- Threaded anchor for one removable seating pin of a wafer pod, in the deck of a cleanroom cart.
- Datum: top of the deck pan, z = 0.
- The pan is 2 mm sheet with a 12.2 mm hole. Directly under it runs a 20 × 20 mm box tube, 1.5 mm thick, with 12.3 mm holes through its top and bottom walls. Both are 304 stainless.
- The pin has an M6 stud that reaches z = −11, with its top 2 mm unthreaded. Its flat hexagon, 17 mm across, must sit flush on the pan.
- Room below: to z = −27.
- Loads: 120 N down, and a 150 N sideways knock 41 mm above the pan.
- A deck's three pins must stand within 0.2 mm of their places, although the deck distorts as it is joined.
- Liquid must not pass through or collect in the frame. Charge drains from the pin through this part.
- Six per cart, 1,200 a year.

The knock sets the length. At 22 mm the boss reaches from the pan's top to the underside of the box tube and is welded at both ends. The supports are about 20 mm apart, so the lower one takes roughly 150 × 42 / 20 = 315 N and the upper one 465 N, and the thin pan is not left to resist the tilt alone.

It is turned from 12 mm 304 bar, which slides through both sets of holes, welds to its neighbours and conducts the charge. A 1.5 mm chamfer around the top gives the weld somewhere to lie, so the seam can be dressed flush and the pin's hexagon sits flat.

The hole is drilled and tapped only after welding, through a jig plate that holds all three places of a deck. Weld shrinkage then does not decide where the pins stand.

The M6 thread is 13 mm deep, 2 mm more than the stud needs. The hole ends blind with 4.5 mm of steel below it, so nothing leaks through.

The model, in FreeCAD:

```python
"""Pin boss. Goes down from z = 0 through pan and cross member, welded at both ends; a deck's three are then tapped M6 in one jig."""

from math import radians, tan
import FreeCAD as App
import Part
from FreeCAD import Vector

CROSS = 20
SHEET = 2
DRILL_POINT = 118
STUD_D = 6
PIN_BOSS_D, WELD_CHAMFER, STUD_TAP, STUD_DRILL, STUD_DRILL_L = 12, 1.5, 13, 5, 16  # a blind boss under each pin
PIN_BOSS_L = SHEET + CROSS


def drill_point(d):
    return d / 2 / tan(radians(DRILL_POINT / 2))


def tapped_hole(d, tap_l, drill, drill_l):
    """A blind hole, from z = 0 upward."""
    tap = Part.makeCylinder(d / 2, tap_l)
    bore = Part.makeCylinder(drill / 2, drill_l)
    point = Part.makeCone(drill / 2, 0, drill_point(drill), Vector(0, 0, drill_l))
    return tap.multiFuse([bore, point]).removeSplitter()


hole = tapped_hole(STUD_D, STUD_TAP, STUD_DRILL, STUD_DRILL_L).rotated(Vector(0, 0, 0), Vector(1, 0, 0), 180)
boss = Part.makeCylinder(PIN_BOSS_D / 2, PIN_BOSS_L, Vector(0, 0, -PIN_BOSS_L))
top_edges = [e for e in boss.Edges if abs(e.CenterOfMass.z) < 0.01]
boss = boss.makeChamfer(WELD_CHAMFER, top_edges)  # filled by the seam, which is dressed flush with the pan
boss = boss.cut(hole)

result = boss
Part.show(result)
```
